- Fills the space between a robot's upper arm and the elastic cuff that gathers its cloth jacket there. Two identical pieces make one filling.
- The arm is oval at this place, 68 by 54 mm, and grows to over 130 mm at both ends.
- The cuff's inside is an oval of 102 by 64 mm and 23 mm wide. Its centre lies 3 mm off the arm's, along the shorter axis.
- Load: the cuff's steady squeeze, and light tugging as the arm moves.
- It must not scratch the arm's paint and should follow small unevenness of the casting.
- Dry, under the jacket.
- 200 pieces a year.

A closed ring could not pass the arm's thick ends, so the filling is split across its longer axis into two equal halves. Each half stops 0.5 mm short of the split, so the pair closes without buckling.

Foam suits the job: it gives where the casting is uneven, spares the paint and weighs next to nothing. It is cut on the laser from 20 mm sheet, which is a little narrower than the cuff, so the cuff's edges cover it. No mould is needed.

The outside is half of the 102 × 64 oval and the inside half of the arm's 68 × 54. With the 3 mm offset the foam is 17 mm thick at the ends of the long axis, 8 mm on one flat side and only 2 mm on the other. That thin strip is weak by itself, so the halves are glued to the arm, and the cuff then holds them.

CAD program (OpenSCAD, mm):

```openscad
// Cuff collar.
// Two of them fill out the upper arm's waist under the cuff.

$fn = 240;

BEAM_ROWS = [[20, 110, 54], [130, 84, 54], [250, 68, 54], [360, 84, 54], [440, 112, 54]];  // along, high, wide
COLLAR = [51, 32];
COLLAR_THICK = 20;
COLLAR_SHIFT = 3;
SPLIT_X = 0.5;
eps = 1;

module ellipse(radii) {
    scale(radii) circle(r = 1);
}

module cuff_collar() {
    high = BEAM_ROWS[2][1];
    wide = BEAM_ROWS[2][2];
    linear_extrude(height = COLLAR_THICK, center = true)
        intersection() {
            difference() {
                ellipse(COLLAR);
                translate([0, -COLLAR_SHIFT]) ellipse([high / 2, wide / 2]);
            }
            translate([SPLIT_X, -COLLAR[1] - eps])
                square([COLLAR[0] + eps, 2 * (COLLAR[1] + eps)]);
        }
}

cuff_collar();
```
